- 160 million a year, eight to each RJ45 plug.
- Each carries 1.5 A from one wire to a gold-plated spring wire in the jack, which presses on its front top corner: at most 20 mΩ after 750 matings.
- Datum, mm: the ledge in the polycarbonate housing that stops it, and the centre of the throat below.
- The ledge runs from 1.9 ahead to 3.3 behind. Above it: a slot 0.56 wide, open in front. The contact edge ends 0.47 ±0.12 up.
- Below: a throat 0.36 wide and 1.6 long, down to the wire channel, which lies 2.44 to 3.54 under the ledge.
- Wires: 24 to 26 AWG, solid or stranded, 0.90 to 1.05 over insulation.
- Supplied 1.1 higher, clear of the channel, and must stay there in transit. One crimp stroke sends it home for good.
- -40 to 85 °C.

A flat T does everything here, so it can be stamped from strip. I choose phosphor bronze, hard enough to pierce and bite, at 0.38 mm: the 0.36 mm throat pinches it.

The head is 3.5 x 0.47 mm and overhangs the throat by 0.95 mm at each end, which gives it firm shoulders on the ledge. Its top corners are rounded to 0.35 mm for the jack's wire. At this volume gold goes only on the top edge, where that wire rubs, over nickel.

The shank is 3.45 mm long, so its points clear the channel by 0.09 mm when raised and stop 0.09 mm above its floor when home. Teeth 1.9 mm wide hold the raised blade. A second pair, 2.1 mm wide, waits above the ledge and then bites uncut plastic.

Two points, 1 mm apart, are bevelled at 20 degrees on opposite faces, to straddle a solid core or part a stranded one. The blade is the same either way round, so it can't be fitted backwards.

The model, in OpenSCAD:

```openscad
/*
Blade, lying flat: x along the throat from its centre, y up from the ledge, z through the thickness.

CRIMPED_Z, LEDGE_Z and POINT_Z are heights above the underside of the plug's body.
*/

$fn = 96;

CRIMPED_Z = 6.02;  // top of a crimped blade
LEDGE_Z = 5.55;  // the housing's ledge, which stops the blade's head
BLADE_T = 0.38;
HEAD_L = 3.5;
HEAD_R = 0.35;
THROAT_L = 1.6;
POINT_Z = 2.1;  // the crimped points stop just over the channel's floor
WAIST_L = 1.5;
BLADE_R = 0.2;
LOWER_TOOTH = [-1.9, -2.3];  // holds the raised blade
LOWER_BITE = 0.15;
UPPER_TOOTH = [-0.5, -1.0];  // wider, so that it holds the crimped blade in fresh plastic
UPPER_BITE = 0.25;
POINT_X = 0.5;  // two points
POINT_H = 1.0;
POINT_TIP = 0.1;
CROTCH_W = 0.4;
BEVEL = 20;  // on opposite faces: the points straddle a solid core and part a stranded one
BEVEL_LAND = 0.04;
HEAD_H = CRIMPED_Z - LEDGE_Z;
SHANK_H = LEDGE_Z - POINT_Z;
POINTS = [[-POINT_X, 1], [POINT_X, -1]];  // place, and the face that is bevelled
EPS = 0.01;

function unit(v) = v / norm(v);

// Corner p between its neighbours a and b, as the points of an arc of radius r.
function rounded(a, p, b, r) =
    r == 0 ? [p] :
    let (
        u = unit(a - p),
        v = unit(b - p),
        half_angle = acos(u * v) / 2,
        centre = p + unit(u + v) * r / sin(half_angle),
        start = p + u * r / tan(half_angle) - centre,
        from = atan2(start.y, start.x),
        sweep = sign(cross(p - a, b - p)) * (180 - 2 * half_angle),
        steps = ceil($fn * abs(sweep) / 360)
    )
    [for (i = [0 : steps]) centre + r * [cos(from + sweep * i / steps), sin(from + sweep * i / steps)]];

// Corners [x, y, radius]: the head above y = 0; waist, teeth and points below.
function blade_outline() =
    let (
        lower = THROAT_L / 2 + LOWER_BITE,
        upper = THROAT_L / 2 + UPPER_BITE,
        waist = WAIST_L / 2,
        crotch = POINT_H - SHANK_H,
        half = [
            [CROTCH_W / 2, crotch, BLADE_R],
            [POINT_X - POINT_TIP / 2, -SHANK_H, 0],
            [POINT_X + POINT_TIP / 2, -SHANK_H, 0],
            [lower, LOWER_TOOTH[1], 0],
            [lower, LOWER_TOOTH[0], 0],
            [waist, LOWER_TOOTH[0], 0],
            [waist, UPPER_TOOTH[1], 0],
            [upper, (UPPER_TOOTH[0] + UPPER_TOOTH[1]) / 2, 0],
            [upper, UPPER_TOOTH[0], 0],
            [waist, UPPER_TOOTH[0], 0],
            [waist, 0, BLADE_R],
            [HEAD_L / 2, 0, 0],
            [HEAD_L / 2, HEAD_H, HEAD_R]
        ]
    )
    concat(half, [for (i = [len(half) - 1 : -1 : 0]) [-half[i][0], half[i][1], half[i][2]]]);

module blade_profile() {
    outline = blade_outline();
    n = len(outline);
    xy = [for (c = outline) [c[0], c[1]]];
    polygon([
        for (i = [0 : n - 1])
            each rounded(xy[(i + n - 1) % n], xy[i], xy[(i + 1) % n], outline[i][2])
    ]);
}

// What is coined off one point: from the upper face if side is 1, from the lower if it is -1.
module bevel(x, side) {
    face = (1 + side) * BLADE_T / 2;
    depth = BLADE_T - BEVEL_LAND;
    translate([x, 0, 0])
        rotate([90, 0, 90])
            linear_extrude(height = 2 * POINT_X, center = true)
                polygon([
                    [-SHANK_H - EPS, face + side * EPS],
                    [-SHANK_H - EPS, face - side * (depth + EPS * tan(BEVEL))],
                    [(depth + EPS) / tan(BEVEL) - SHANK_H, face + side * EPS]
                ]);
}

module blade() {
    difference() {
        linear_extrude(height = BLADE_T)
            blade_profile();
        for (point = POINTS)
            bevel(point[0], point[1]);
    }
}

blade();
```
